On top of a rotary table's cast-iron housing, a round window gives the fitter access to the homing dog inside the oil room. It needs a removable cover.

- Seat: a pocket 71 × 53 mm with 5.5 mm corners, 3.2 mm below the ridge of the housing's top face, which falls away by 1° on both sides of the pocket's long axis. The iron under it is 13 mm thick and may be tapped.
- Window: 32 mm across, centred 3 mm behind the pocket's centre, on the pocket's short axis.
- Seal: a 36 × 2.5 mm O-ring lies round the window in a recess 41 mm across and 2 mm deep. The cover must press it down to the seat.
- Nothing may stand above that ridge.
- Coolant and chips outside, oil splash inside, IP65. The oil room is vented, so there is no pressure to hold.
- Make 1,000 a year.

This is a flat lid that has to squeeze an O-ring and stay below the ridge of the housing's top face. I laser-cut it from 3 mm aluminium 5052, which stands up to coolant, and anodise it 10 µm.

At 70 × 52 mm with 5 mm corners it drops into the pocket with 0.5 mm all round, and its top lies 0.2 mm below that ridge. The flat underside takes the 2.5 mm cord down to 2 mm, a 20% squeeze, so the lid needs no groove of its own.

Four M3 screws sit at 60 × 42 mm, well outside the O-ring, and their holes in the housing can stay blind. The heads are countersunk because the lid has no height to spare for anything raised. Each head keeps 1.6 mm of metal to the lid's edge.

CAD program (CadQuery, mm):

```python
"""Window cover."""

import cadquery as cq

M3_D = 3
M3_CLEAR = 3.4
SINK = 2.24  # head of an ISO 10642 screw, in diameters

PANEL_W = 70
PANEL_H = 52
PANEL_T = 3
PANEL_R = 5
PANEL_SCREWS = (60, 42)

cover = (
    cq.Workplane("XY")
    .box(PANEL_W, PANEL_H, PANEL_T, centered=(True, True, False))
    .edges("|Z")
    .fillet(PANEL_R)
    .faces(">Z")
    .workplane(origin=(0, 0, PANEL_T))
    .rect(*PANEL_SCREWS, forConstruction=True)
    .vertices()
    .cskHole(M3_CLEAR, SINK * M3_D, 90)
)

result = cover
```
